The floor of a cabinet cooler, on its outdoor-air side. Datum, in mm: x from the middle, y from the cover's face, z from the hood's underside.

- Underside at z 20. Side walls' inner faces at x ±222; their front and rear lips reach in to ±208.
- Cover gasket seats at y 3; rear plane at y 164.5.
- M4 screws: cover at x 0 and ±197.5, z 34.5; mounting angle below at x ±55 and ±165, y 25.
- Joints: side walls at y 55 and 125, z 31; bulkhead foot at x 0 and ±150, y 151.
- A 5.8 kg compressor on three M6 studs, on a 122 circle about (-112, 72), one toward +x.
- M12 drain outlets at (-46, 96) and (-52, 120).
- M4 earth stud through the right end, y 90, z 31.
- Fan lugs, welded on at (1, 63) and (169, 63).
- Rain; -40 to 55 °C.
- 2,000 a year.

The floor must carry the compressor, join its neighbours and let rain out. I cut it by laser from galvanised steel, fold it and powder coat it, so the many holes need no press tool.

Sheet of 1.5 mm is 1.5³ = 3.4 times as stiff as 1 mm under the compressor's 57 N.

All four edges turn up. The front lip is 25 high, which puts the cover's screws 10.5 below its edge. The rear lip is 15. Both are 415 long and so end 0.5 short of the side walls' lips. The end tabs are 19 high and stand inside the side walls, with the joint holes 11 above the underside. They are 153.5 long, which leaves reliefs at the corners; the front ones are sealed after assembly.

Holes of 5.4 take pressed-in M4 nuts, because thin sheet holds no thread. The drain holes are 12.5. Three weep holes of 6 let rain out, two near the ends and one at x 30.

The part in build123d (millimetres):

```python
"""Base pan."""

import math
from build123d import *

T = 1  # panels; every inside bend radius is one thickness
T_HEAVY = 1.5  # base, flange angles, fan brackets
RELIEF = 1  # at the ends of bends
SEAM = 0.5  # between neighbouring edges
TAB = 19  # riveted or bolted flange, over the outside
TAB_HOLE = 11  # its holes, from the outside of the bend
M5_CLEAR = 5.5
CLINCH_M4 = 5.4
MOUNT_STUD_D = 6
RIVET_HOLE = 3.5
CASE_W, CASE_H = 446, 746
FLANGE = 20  # both legs of the mounting angles
SIDE = CASE_W / 2
INNER = SIDE - T
BOTTOM = FLANGE
TOP = BOTTOM + CASE_H
MID = (BOTTOM + TOP) / 2
FRONT = 3  # the case's front lips, behind the cover and its gasket
BACK = 164.5
LIP, BASE_LIP = 15, 25
OPENING = SIDE - LIP
LIP_X = SIDE - LIP / 2
END_RIVETS_Y = (55, 125)
WEEP_D = 6
WEEP_HOLES = [(-190, 105), (30, 105), (190, 105)]  # rain leaves through base and hood
ANGLE_SCREW_Y = 25
ANGLE_SCREWS_Z = (-345, -115, 115, 345)
ANGLE_SCREWS_X = (-165, -55, 55, 165)
COVER_SCREWS_Z = [167.5 + 190 * k for k in range(4)]
COVER_SCREWS_X, COVER_SCREW_LOW = (-197.5, 0, 197.5), 34.5
WALL_Y = 90  # the partition's cabinet-side face
CROSS_RIVETS_X = (-150, 0, 150)
BULKHEAD_Y, BULKHEAD_TOP = 140, 262
BACK_SCREWS_Z = (285, 511, 737)
LEFT_BOND_Z, RIGHT_BOND_Z, BULKHEAD_BOND_Z, BASE_BOND_Y, TOP_BOND_X = 690, 350, 190, 90, 75  # studs that earth the riveted panels
INNER_FAN_AT = (-86.5, 644.5)
RING_CIRCLE = 158
COIL_X, COIL_L = -153, 340
EVAPORATOR_SCREWS_Z = (445, 461)
COMPRESSOR_AT = Vector(-112, 72, BOTTOM + T_HEAVY)
FOOT_R = 61
DRAIN_OUTLET_AT, OVERFLOW_OUTLET_AT = (-46, 96), (-52, 120)  # in the base
DRAIN_THREAD = 12
BOX_X, BOX_W = 129.5, 121  # its side walls are the cheeks of the terminal recess
BOX_LEFT, BOX_RIGHT = BOX_X - BOX_W / 2, BOX_X + BOX_W / 2
BOX_SCREWS = [(49, 677), (49, 551), (201, 570)]
RECESS_DEPTH = 14
RECESS_SCREWS_Z = (551, 575)
LEFT, RIGHT, FORE, AFT, DOWN, UP = (-1, 0, 0), (1, 0, 0), (0, -1, 0), (0, 1, 0), (0, 0, -1), (0, 0, 1)


def at(x, y, z, way=UP):
    """A place whose own z points that way."""
    return Location(Plane((x, y, z), x_dir=AFT if way[0] else RIGHT, z_dir=way))


def behind(places, stack):
    """The far side of a stack of sheets, facing away."""
    return [place * Pos(0, 0, -stack) * Rot(180, 0, 0) for place in places]


def corners(centre, wide, high):
    return [(centre[0] + i * wide / 2, centre[1] + k * high / 2) for i in (-1, 1) for k in (-1, 1)]


def on_circle(centre, d):
    """Four holes on a bolt circle, at 45 degrees."""
    return corners(centre, d / math.sqrt(2), d / math.sqrt(2))


def on_sides(points):
    return [at(way[0] * SIDE, y, z, way) for way in (LEFT, RIGHT) for y, z in points]


def every(groups):
    return [place for places in groups.values() for place in places]


FEET = [Pos(COMPRESSOR_AT) * place for place in PolarLocations(FOOT_R, 3, rotate=False)]
OUTLETS = [at(*point, BOTTOM, DOWN) for point in (DRAIN_OUTLET_AT, OVERFLOW_OUTLET_AT)]
SCREWS = {
    "cover left": [at(-LIP_X, 0, z, FORE) for z in COVER_SCREWS_Z],
    "cover right": [at(LIP_X, 0, z, FORE) for z in COVER_SCREWS_Z],
    "cover top": [at(0, 0, TOP - LIP / 2, FORE)],
    "cover base": [at(x, 0, COVER_SCREW_LOW, FORE) for x in COVER_SCREWS_X],
    "cover box": [at(x, 0, z, FORE) for x, z in BOX_SCREWS],
    "cover ring": [at(x, 0, z, FORE) for x, z in on_circle(INNER_FAN_AT, RING_CIRCLE)],
    "angle left": [at(-SIDE - T_HEAVY, ANGLE_SCREW_Y, MID + z, LEFT) for z in ANGLE_SCREWS_Z],
    "angle right": [at(SIDE + T_HEAVY, ANGLE_SCREW_Y, MID + z, RIGHT) for z in ANGLE_SCREWS_Z],
    "angle top": [at(x, ANGLE_SCREW_Y, TOP + T_HEAVY) for x in ANGLE_SCREWS_X],
    "angle base": [at(x, ANGLE_SCREW_Y, BOTTOM - T_HEAVY, DOWN) for x in ANGLE_SCREWS_X],
    "back left": [at(-LIP_X, BACK + T, z, AFT) for z in BACK_SCREWS_Z],
    "back right": [at(LIP_X, BACK + T, z, AFT) for z in BACK_SCREWS_Z],
    "back top": [at(0, BACK + T, TOP - LIP / 2, AFT)],
    "back bulkhead": [at(0, BACK + T, BULKHEAD_TOP + LIP / 2, AFT)],
    "evaporator": [at(x, WALL_Y - T, z, FORE) for x in (COIL_X - T + TAB_HOLE, COIL_X + COIL_L + T - TAB_HOLE) for z in EVAPORATOR_SCREWS_Z],
    "recess": [at(x, RECESS_DEPTH + TAB_HOLE, z, way) for x, way in ((BOX_LEFT - T, LEFT), (BOX_RIGHT + T, RIGHT)) for z in RECESS_SCREWS_Z],
}


def frame_nuts(word, t):
    return behind(SCREWS["cover " + word], FRONT + t) + behind(SCREWS["angle " + word], T_HEAVY + t) + behind(SCREWS.get("back " + word, []), T + t)


CLINCH_NUTS = {
    "Left side": frame_nuts("left", T),
    "Right side": frame_nuts("right", T),
    "Top panel": frame_nuts("top", T),
    "Base pan": frame_nuts("base", T_HEAVY),
    "Fan bulkhead": behind(SCREWS["back bulkhead"], 2 * T),
    "Partition": behind(SCREWS["evaporator"], 2 * T),
    "Electrical box": behind(SCREWS["cover box"], 2 * T),
    "Terminal panel": behind(SCREWS["recess"], 2 * T),
}
BONDS = {
    "partition left": at(-SIDE, WALL_Y + TAB_HOLE, LEFT_BOND_Z, RIGHT),
    "partition right": at(SIDE, WALL_Y + TAB_HOLE, RIGHT_BOND_Z, LEFT),
    "partition top": at(TOP_BOND_X, WALL_Y + TAB_HOLE, TOP, DOWN),
    "bulkhead": at(SIDE, BULKHEAD_Y + TAB_HOLE, BULKHEAD_BOND_Z, LEFT),
    "base": at(SIDE, BASE_BOND_Y, BOTTOM + TAB_HOLE, LEFT),
}
BASE_RIVETS = {
    "sides": on_sides([(y, BOTTOM + TAB_HOLE) for y in END_RIVETS_Y]),
    "bulkhead": [at(x, BULKHEAD_Y + TAB_HOLE, BOTTOM, DOWN) for x in CROSS_RIVETS_X],
}


def fold(plane, points, length, t=T):
    """A strip folded along these corners of one of its faces, with the metal on the left, length wide about the plane."""
    path = [Vector(*p) for p in points]
    ways = [(b - a).normalized() for a, b in zip(path, path[1:])]
    lefts = [Vector(-way.Y, way.X) for way in ways]
    other = [p + (a + b) * (t / (1 + a.dot(b))) for p, a, b in zip(path, lefts[:1] + lefts, lefts + lefts[-1:])]
    with BuildSketch(plane, mode=Mode.PRIVATE) as section:
        Polygon(*path, *other[::-1], align=None)
        for k in range(1, len(path) - 1):
            inside, outside = (other[k], path[k]) if ways[k - 1].cross(ways[k]).Z > 0 else (path[k], other[k])
            fillet(section.vertices().sort_by_distance(inside)[0], t)
            fillet(section.vertices().sort_by_distance(outside)[0], 2 * t)
    extrude(section.sketch, amount=length / 2, both=True)


def pierce(places, d, reach=5):
    with Locations(*places):
        Cylinder(d / 2, 2 * reach, mode=Mode.SUBTRACT)


def case_end(z, rise, front_lip, t):
    """Top or base: lips between those of the sides, and end tabs inside the side walls."""
    lips = [(FRONT, z + rise * front_lip), (FRONT, z), (BACK, z), (BACK, z + rise * LIP)]
    tabs = [(-INNER, z + rise * TAB), (-INNER, z), (INNER, z), (INNER, z + rise * TAB)]
    fold(Plane.YZ, lips[::rise], 2 * (OPENING - SEAM), t)
    fold(Plane.XZ.offset(-(FRONT + BACK) / 2), tabs[::rise], BACK - FRONT - 4 * t - 2 * RELIEF, t)


with BuildPart() as base:
    case_end(BOTTOM, 1, BASE_LIP, T_HEAVY)
    pierce(CLINCH_NUTS["Base pan"], CLINCH_M4)
    pierce(every(BASE_RIVETS), RIVET_HOLE)
    pierce(FEET, MOUNT_STUD_D)
    pierce([at(x, y, BOTTOM) for x, y in WEEP_HOLES], WEEP_D)
    pierce(OUTLETS, DRAIN_THREAD + SEAM)
    pierce([BONDS["base"]], M5_CLEAR)

result = base.part
```
